Each of a motor's twelve stator teeth is a pack of 88 sheets, locked together in the die. This is the last sheet, which must let one pack part from the next. Origin: the motor's axis, y along the tooth.

- Outline as the plain sheets: 120 mm outside, 78.5 mm bore, seams at ±15°. Tooth 10.5 mm wide, slot from y 41.5 to 52.5, shoe 18.4 mm wide at y 39.8.
- Seam at radius 57: tongue R1.2 on +x, socket R1.23 on -x. Outer seam corners are bevelled.
- Notch in the back: 3.6 mm wide, down to y 56.5.
- The sheet below has 2 mm pegs, 0.3 mm high, at (0, 46), (-8, 56) and (8, 56).
- Holes come from separate punches, and may miss the pegs by about 0.1 mm.
- It carries the tooth's flux. The pegs hold it only for handling.
- Yearly need: 240,000.

It has to carry flux like its neighbours, so it is the same 0.5 mm M400-50A strip, blanked to the same outline. Only the interlocks differ. Pits and pegs would lock the next pack on, so this sheet has plain holes right through. The 0.3 mm pegs end inside its thickness, and its top stays flat.

Three tight holes would need three exact positions, which separate punches do not give. One 2 mm hole at (-8, 56) grips its peg all round. At (8, 56) a slot of 2 x 2.4 mm points toward that hole. Its flanks stop the sheet turning, and its length takes up the error in pitch. The third hole, at (0, 46), is 2.4 mm and stands 0.2 mm clear all round. This hole takes 2.4 mm of the tooth's 10.5 mm width, but in one sheet of 88 that is under 0.3 % of the tooth's iron, which does not matter.

CAD program (FreeCAD, mm):

```python
"""Stator end lamination."""

import FreeCAD as App
import Part
from FreeCAD import Vector
from math import cos, radians, sin, tan

TEETH, STATOR_D, STATOR_BORE = 12, 120, 78.5
SHEET = 0.5
TOOTH_W, SLOT_IN, SLOT_OUT, SHOE_W, SHOE_TIP = 10.5, 41.5, 52.5, 18.4, 39.8
TONGUE_R, TONGUE_AT = 1.2, 57
INTERLOCK_D = 2
INTERLOCK_PLAY = 0.4  # in an end sheet's clear holes, and along its slot
STATOR_INTERLOCKS = [(0, 46), (-8, 56), (8, 56)]
DOWEL_R = 58.3
DOWEL_NOTCH_W = 3.6  # any one of the twelve teeth's notches takes the 3 mm dowel that sets their angle in the motor's frame


def lean(height, angle):
    """How far a line at this angle to the y axis runs sideways over a height."""
    return height * tan(radians(angle))


def polar(radius, angle):
    return radius * cos(radians(angle)), radius * sin(radians(angle))


def outline(points):
    """A sheet with its outline through points; a third number rounds that corner."""
    corners = [Vector(p[0], p[1], 0) for p in points]
    sheet = Part.Face(Part.makePolygon(corners + corners[:1])).extrude(Vector(0, 0, SHEET))
    for x, y, radius in [p for p in points if len(p) == 3]:
        corner = Vector(x, y, SHEET / 2)
        edge = min(sheet.Edges, key=lambda e: e.CenterOfMass.distanceToPoint(corner))
        sheet = sheet.makeFillet(radius, [edge])
    return sheet


def disc(centre, radius):
    """A round of sheet thickness, with its seam line on the -x side, clear of the tongue's and the socket's walls."""
    cylinder = Part.makeCylinder(radius, SHEET)
    cylinder.Placement = App.Placement(Vector(centre[0], centre[1], 0), App.Rotation(Vector(0, 0, 1), 180))
    return cylinder


def oblong(start, end, width):
    """A round-ended slot of sheet thickness between two centres."""
    a, b = Vector(start[0], start[1], 0), Vector(end[0], end[1], 0)
    tip = (b - a).normalize() * (width / 2)
    side = Vector(tip.y, -tip.x, 0)
    edges = [
        Part.LineSegment(a + side, b + side).toShape(),
        Part.Arc(b + side, b + tip, b - side).toShape(),
        Part.LineSegment(b - side, a - side).toShape(),
        Part.Arc(a - side, a - tip, a + side).toShape(),
    ]
    return Part.Face(Part.Wire(edges)).extrude(Vector(0, 0, SHEET))


def mirrored(half):
    """The points of one side, followed by those of the other."""
    return half + [(-p[0], *p[1:]) for p in half[::-1]]


def end_holes(interlocks):
    """An end sheet's tight hole; the two centres of its slot, which points at that hole from the farthest peg; its clear holes."""
    first, tight, *others, far = interlocks
    along = Vector(far[0] - tight[0], far[1] - tight[1], 0).normalize() * (INTERLOCK_PLAY / 2)
    return tight, [(far[0] + side * along.x, far[1] + side * along.y) for side in (-1, 1)], [first, *others]


TOOTH_HALF_ANGLE = 180 / TEETH


def segment():
    """One tooth with its share of the yoke, along +y; a tongue on one seam, a socket on the other, a notch for the dowel in its back."""
    seam = 90 - TOOTH_HALF_ANGLE
    half = [(SHOE_W / 2 - 1, 36), (SHOE_W / 2, SHOE_TIP, 0.4), (TOOTH_W / 2, SLOT_IN, 0.5), (TOOTH_W / 2, SLOT_OUT, 0.3),
            (lean(SLOT_OUT, TOOTH_HALF_ANGLE), SLOT_OUT), polar(STATOR_D / 2 - 0.8, seam), polar(STATOR_D / 2 + 3, seam + 3)]
    sheet = outline(mirrored(half))
    sheet = sheet.common(disc((0, 0), STATOR_D / 2))
    sheet = sheet.cut(disc((0, 0), STATOR_BORE / 2))
    sheet = sheet.fuse(disc(polar(TONGUE_AT, seam), TONGUE_R)).removeSplitter()
    sheet = sheet.cut(disc(polar(TONGUE_AT, 180 - seam), TONGUE_R + 0.03))
    sheet = sheet.cut(oblong((0, DOWEL_R), (0, DOWEL_R + 4), DOWEL_NOTCH_W))
    # the notch's two mouth corners are the farthest out along y
    upright = [e for e in sheet.Edges if e.BoundBox.ZLength > SHEET / 2]
    mouth = sorted(upright, key=lambda e: e.CenterOfMass.y)[-2:]
    return sheet.makeFillet(0.3, mouth)


interlocks = STATOR_INTERLOCKS

tight, slot, clear = end_holes(interlocks)
part = segment()
part = part.cut(disc(tight, INTERLOCK_D / 2))
part = part.cut(oblong(slot[0], slot[1], INTERLOCK_D))
for centre in clear:
    part = part.cut(disc(centre, (INTERLOCK_D + INTERLOCK_PLAY) / 2))

result = part
Part.show(result)
```
